This deck tops the rear half of a hinged mine vehicle and is also the top plate of its steering hinge, with about 60 kN fore and aft on a 60 mm pin. From the pin's axis, going back: the frame beams, 520 mm over their outer faces, start at 150; side boxes, one full of fuel, reach 600 mm out from 150 to 705; a seat with M12 feet, 420 × 200, is centred at 340; two roof-post sleeves of 90 × 160 pass at 650, 160 mm to each side, with a 75 mm cylinder between them on M12 bolts at 110 × 84; hoses rise at 840; a 415 kg motor set with M16 feet, 356 × 311, is centred at 1505. The pin's keeper on two M12 bolts, 60 mm apart, a foot plate on four M10 bolts, a fuel filler M36 and an M8 earth screw, the last two over the fuel, also fix to it. Build 40 a year.

One plate can be hinge, tank lid and machine bed, if it is thick enough for the pin and the threads. In 25 mm S355 the pin presses with 60,000/(60 × 25) = 40 MPa, and M16 threads have full depth, so no nuts are needed underneath.

The outline is laser-cut: a nose of 110 mm radius round the pin, 1200 mm wide over the side boxes, then 520 mm wide over the beams. The sleeves' openings are 0.8 mm larger all round, for the scatter of rolled tube. Two 140 mm holes pass the hoses.

The earth screw's hole is blind, 16 mm deep, so 9 mm of steel stay over the fuel. The pin's hole is honed after welding.

The part in build123d (millimetres):

```python
"""Rear deck. The hinge pin's axis stands at x = 0, y = 1000; y runs back, z up from the underside, and the fuel lies on the side of -x."""

import math
from collections import namedtuple
from functools import cache
from build123d import *

def grid(du, dv, u=0, v=0):
    """Four places at the corners of a rectangle."""
    return [(u + a * du / 2, v + b * dv / 2) for a in (-1, 1) for b in (-1, 1)]


CANOPY_STROKE = 900
BIG_PIN = 60
KEEPER_W = 40
KEEPER_PITCH = 60
KEEPER_DEPTH = 6
HALF_WIDTH = 600
HINGE_Y = 1000
PLATE = 25
FRAME_T = 40
HINGE_NOSE = 110
REAR_IN = 220
REAR_START = 1150
DECK_END = 3040
REAR_OUT = REAR_IN + FRAME_T
BULKHEAD_Y = 1730
SLEEVE = (90, 160, 8)
POST_X = 160
SLEEVE_ROOM = 0.8  # all round a sleeve in the deck's cut-out, for the scatter of rolled tube
POST_Y = BULKHEAD_Y - SLEEVE[1] / 2
CANOPY_BOLTS = grid(110, 84)
SEAT_AT = (0, 1340)
SEAT_FEET = grid(420, 200)
PUMP_MOTOR_AT = (0, 2505)
PUMP_MOTOR_FEET = grid(356, 311)
FUEL_CAP_AT = (-520, 1640)
EARTH_STRAP = [(-200, 700), (-450, 1230)]
FILLER = 36
FOOT_PLATE_BOLTS = [(side * x, y) for side in (-1, 1) for x, y in ((85, 1020), (170, 1120))]
Ram = namedtuple("Ram", "bore rod tube closed stroke pin rear front")
CANOPY_RAM = Ram(63, 40, 75, 1370, CANOPY_STROKE, 25, 0, 40)


def under(at, feet):
    """The feet of a unit, seen from the plate that it stands on."""
    return [(at[0] + u, at[1] + v) for u, v in feet]


def keeper_offset(d):
    return d / 2 - KEEPER_DEPTH + KEEPER_W / 2 + 0.5


CUT = Mode.SUBTRACT


def both_sides(*corners):
    """The corners of the right half, followed by those of the left."""
    return [*corners, *((-u, *rest) for u, *rest in reversed(corners))]


def around(*places):
    """An outline that runs anticlockwise through corners (u, v) and round circles (u, v, radius)."""
    wheels = [(Vector(u, v), radius[0] if radius else 0) for u, v, *radius in places]
    normals = [math.atan2((b - a).Y, (b - a).X) - math.acos((r - s) / (b - a).length) for (a, r), (b, s) in zip(wheels, wheels[1:] + wheels[:1])]
    on = lambda wheel, angle: wheel[0] + Vector(math.cos(angle), math.sin(angle)) * wheel[1]
    edges = []
    for k, wheel in enumerate(wheels):
        before, after = normals[k - 1], normals[k]
        if wheel[1]:
            edges.append(Edge.make_three_point_arc(on(wheel, before), on(wheel, before + (after - before) % math.tau / 2), on(wheel, after)))
        edges.append(Edge.make_line(on(wheel, after), on(wheels[(k + 1) % len(wheels)], after)))
    add(Face(Wire(edges)))


def holes(d, *places):
    with Locations(*places):
        Circle(d / 2, mode=CUT)


def pin_holes(d, at, keeper):
    """A pivot pin's hole, and the two M12 holes of its keeper, which lies at that angle."""
    holes(d, at)
    with Locations(Pos(*at) * Rot(0, 0, keeper - 90)):
        holes(12, *((u * KEEPER_PITCH / 2, keeper_offset(d)) for u in (-1, 1)))


def barrel(axis, d, start, end, *places, mode=Mode.ADD):
    """Round bosses along "x", "y" or "z", at places in the other two coordinates."""
    for u, v in places or [(0, 0)]:
        origin, along = {"x": ((start, u, v), (1, 0, 0)), "y": ((u, start, v), (0, 1, 0)), "z": ((u, v, start), (0, 0, 1))}[axis]
        add(Solid.make_cylinder(d / 2, end - start, Plane(origin, z_dir=along)), mode=mode)


def bore(axis, d, start, end, *places):
    barrel(axis, d, start, end, *places, mode=CUT)


@cache
def make_rear_deck():
    # Carries seat and pump motor, and is the fuel tank's lid
    with BuildPart() as part:
        with BuildSketch():
            side = [(REAR_OUT, REAR_START), (HALF_WIDTH, REAR_START), (HALF_WIDTH, BULKHEAD_Y), (REAR_OUT, BULKHEAD_Y), (REAR_OUT, DECK_END)]
            around((0, HINGE_Y, HINGE_NOSE), *both_sides(*side))
            pin_holes(BIG_PIN, (0, HINGE_Y), 90)
            with Locations((-POST_X, POST_Y), (POST_X, POST_Y)):
                RectangleRounded(SLEEVE[0] + 2 * SLEEVE_ROOM, SLEEVE[1] + 2 * SLEEVE_ROOM, 1.5 * SLEEVE[2] + SLEEVE_ROOM, mode=CUT)
            holes(CANOPY_RAM.tube + 2, (0, POST_Y))
            holes(12, *under((0, POST_Y), CANOPY_BOLTS), *under(SEAT_AT, SEAT_FEET))
            holes(16, *under(PUMP_MOTOR_AT, PUMP_MOTOR_FEET))
            holes(FILLER, FUEL_CAP_AT)
            holes(10, *FOOT_PLATE_BOLTS)
            holes(140, (-110, 1840), (110, 1840))
        extrude(amount=PLATE)
        bore("z", 8, PLATE - 16, PLATE, EARTH_STRAP[1])  # blind, over the fuel
    return part.part


result = make_rear_deck()
```
